A petrol aircraft needs at least 3.2 litres of fuel close to its balance point, and 25 tanks a year. The bay is 184 mm wide and 238 mm long, with cables crossing 155 mm above the foam pad on which the tank is strapped, and one at 147 mm that runs 70 mm to starboard of the middle, and the tank must come out forwards through an opening 156 mm wide and 168 mm high with 14 mm corners, whose lower edge is 3 mm above the pad. One expanding rubber bung for a 24 mm hole carries feed, filler and vent; it belongs in the top, 32 mm to port and 30 mm aft of the middle. The filler's hose runs from it to the port side, 147.5 mm above the pad. At 4 g the fuel weighs about 100 N.

The way out limits the tank more than the bay does. I make it 152 mm wide, 146 mm high and 180 mm long. That passes the opening with 2 mm on each side, clears the cables by at least 6 mm and the filler's hose by 1.5 mm and, inside a 3 mm wall, holds 3.4 litres. That hose must come off the bung before the tank is lifted the 3 mm to its way out.

HDPE stands up to petrol and to knocks. Rotational moulding gives a closed hollow with no seam to leak, from a simple tool that 25 a year can pay for; a blow mould would cost far more.

All edges have a 25 mm radius. The powder flows and covers evenly there, the strap lies smoothly, and the corners clear those of the opening.

The only hole is the 24 mm one for the bung, drilled after moulding, so there is a single place to seal.

The part in CadQuery (millimetres):

```python
"""Fuel tank."""

import cadquery as cq

TANK = (152, 180, 146)
TANK_WALL = 3
TANK_ROUND = 25
TANK_NECK = (32, 30)


def tank_body(wall=0):
    return (
        cq.Workplane("XY")
        .box(*(size - 2 * wall for size in TANK))
        .edges()
        .fillet(TANK_ROUND - wall)
    )


def make_tank():
    tank_hole = (
        cq.Workplane("XY", origin=(*TANK_NECK, TANK[2] / 2))
        .circle(24 / 2)
        .extrude(-(TANK_WALL + 2))
    )
    return tank_body().cut(tank_body(TANK_WALL)).cut(tank_hole)


result = make_tank()
```
